Three seams of a welding robot's arm are held by a row of radial screws. A cover must hide them and keep spatter and dust out of their heads.

- The screws lie in a step round the link: floor 154 mm in diameter, 10 mm wide, open at one end. The skin beside it is 160 mm in diameter.
- 23 countersunk heads, 9 mm across, and one dowel sit flush in the middle of the step.
- At two of the seams a housing turns past the step's open end, 0.5 mm away. The cover must not touch it.
- It goes on after the links are joined, over elbows 160 mm across, and comes off for service without tools.
- It carries no load. People lean on and wipe the arm.
- 900 a year.

The cover has to pass over 160 mm and then sit tight on 154 mm, so it is an elastic ring. Silicone stands brief heat from spatter and stretches easily. Moulding gives a closed ring without a joint.

The free bore is 152.2 mm. On the 154 mm floor it stretches by 1.2%, which holds it without glue. Passing over 160 mm takes about 5%, and over an elbow's corner up to about 16%.

The ring is 9.9 mm wide in the 10 mm step. With the 0.5 mm seam gap, that leaves 0.6 mm to the turning housing. It covers the 9 mm heads fully.

It is 3.6 mm thick in a 3 mm step, so it stands about 0.6 mm proud of the skin. Its two outer corners are rounded by 0.6 mm.

The model, in build123d:

```python
"""Seam ring 32. At its free size. Stretched into its step, it covers the screws of a seam."""

from dataclasses import dataclass
from build123d import *

RING_STRETCH = 0.012
BEARING_W = 7
REAR_T = 6
BOARD_T = 1.6
BOARD_GAP = 6
RING_HUB = 4


@dataclass(frozen=True)
class Size:
    """One size of joint. Heights run along its axis from the face of the link that it turns, toward the cap; round sizes are radii."""
    name: str
    r: float  # housing
    wall: float
    leg: float  # height of the side leg's axis
    side: float  # length of the side leg
    ring_w: float
    ring_t: float  # depth of the ring's step
    seam: tuple  # the cap's seam: level height, start of its arc, radius of the arc
    wells: tuple  # the cap's screws, each with its mirror image
    small_screw: float
    spigot: float
    count: int  # places round a seam: one for the dowel, the others for radial screws
    radial_screw: tuple
    gear_r: float
    gear_h: float
    spline_r: float
    spline_h: float
    cup_r: float
    race_z: float
    mount_r: float
    output_r: float
    gear_screw: float
    gear_lengths: tuple
    seat_z: float
    casing_r: float
    stator_r: float
    gap_r: float
    stack: float
    end_turn: float
    journal: float
    bore: float
    tube_r: float
    tail_r: float  # outside of the tube's bearing
    tube_seal_w: float
    bundle_r: float
    brake_r: float
    brake_h: float
    spacer_r: float
    ratio: int

    stack_z = property(lambda s: s.seat_z + 2 + s.end_turn)
    coil_z = property(lambda s: s.stack_z + s.stack + s.end_turn)
    casing_z = property(lambda s: s.coil_z + 4)
    brake_z = property(lambda s: s.casing_z + REAR_T)
    rear_bearing_z = property(lambda s: s.brake_z - BEARING_W)
    encoder_z = property(lambda s: s.brake_z + s.brake_h + 1)
    shaft_z = property(lambda s: s.encoder_z + RING_HUB)
    reader_z = property(lambda s: s.encoder_z + 8)
    board_z = property(lambda s: s.reader_z + BOARD_T + BOARD_GAP)
    top_z = property(lambda s: s.board_z + BOARD_T)
    bearing_r = property(lambda s: s.journal + 6)
    hub_r = property(lambda s: s.journal - 1)
    encoder_hub_r = property(lambda s: s.brake_r - 7)
    rotor_r = property(lambda s: s.journal + 1.5)
    seal_r = property(lambda s: s.journal + 3.5)
    tube_seal_r = property(lambda s: s.hub_r - 2)
    wall_r = property(lambda s: (s.casing_r + s.stator_r) / 2)
    board_r = property(lambda s: s.spacer_r + 3.8)
    socket = property(lambda s: s.ring_w + 1)


LARGE = Size("32", r=80, wall=5, leg=100, side=124, ring_w=10, ring_t=3, seam=(-4, -35, 122), wells=((-61, 32), (-5, 68), (52, 48)), small_screw=3,
             spigot=70, count=24, radial_screw=(4, 16), gear_r=71, gear_h=42, spline_r=55, spline_h=14, cup_r=41, race_z=17.5, mount_r=66, output_r=50,
             gear_screw=5, gear_lengths=(30, 40), seat_z=48, casing_r=59.5, stator_r=52, gap_r=31, stack=30, end_turn=6,
             journal=17.5, bore=8.5, tube_r=10, tail_r=13.5, tube_seal_w=4, bundle_r=4.2, brake_r=36, brake_h=21, spacer_r=42, ratio=121)
UP = Vector(0, 0, 1)


def point(frame, *at):
    return (frame * Pos(Vector(*at))).position


def way(frame, *along):
    return point(frame, *along) - frame.position


def facing(at, out):
    """A frame at that place, with z pointing out."""
    return Plane(Vector(at), z_dir=Vector(out)).location


DRILL_POINT = 0.3  # of the diameter, at 118 degrees


def section(points, plane=Plane.XY):
    """A closed outline; a third number rounds that corner."""
    with BuildSketch(plane) as outline:
        corners = [p[:2] for p in points]
        area = sum(a[0] * b[1] - b[0] * a[1] for a, b in zip(corners, corners[1:] + corners[:1]))
        Polygon(*(corners if area > 0 else corners[::-1]), align=None)
        for p in points:
            if len(p) > 2:
                fillet(outline.vertices().sort_by_distance((p[0], p[1], 0))[0], p[2])
    return outline.sketch


def turn(profile, mode=Mode.ADD, frame=Location()):
    """Revolves (radius, height) points about the frame's z."""
    revolve(frame * section(profile, Plane.XZ), Axis(frame.position, way(frame, UP)), mode=mode)


def drill(holes):
    """Cuts holes of one size."""
    h, over = holes[0], 0.3
    mouth = [(h.d / 2, -over)]
    if h.counterbore:
        mouth = [(h.counterbore[0] / 2, -over), (h.counterbore[0] / 2, h.counterbore[1]), (h.d / 2, h.counterbore[1])]
    if h.countersink:
        mouth = [(h.countersink / 2 + over, -over), (h.d / 2, (h.countersink - h.d) / 2)]
    end = [(h.d / 2, h.depth + over), (0, h.depth + over)]
    if h.blind:
        end = [(h.d / 2, h.depth), *([(h.core / 2, h.depth), (h.core / 2, h.drilled)] if h.drilled > h.depth else []), (0, h.drilled + DRILL_POINT * h.core)]
    with BuildPart() as tool:
        turn([(0, -over), *mouth, *end])
    with Locations(*[facing(h.at, h.along) for h in holes]):
        add(tool.part, mode=Mode.SUBTRACT)


def revolved(profile, *hole_sets):
    with BuildPart() as piece:
        turn(profile)
        for holes in hole_sets:
            drill(holes)
    return piece.part


def seam_ring_radii(s):
    inner = round((1 - RING_STRETCH) * (s.r - s.ring_t), 1)
    return inner, inner + s.ring_t + 0.6


s = LARGE

inner, outer = seam_ring_radii(s)

result = revolved([(inner, -s.ring_w), (outer, -s.ring_w, 0.6), (outer, -0.1, 0.6), (inner, -0.1)])
```
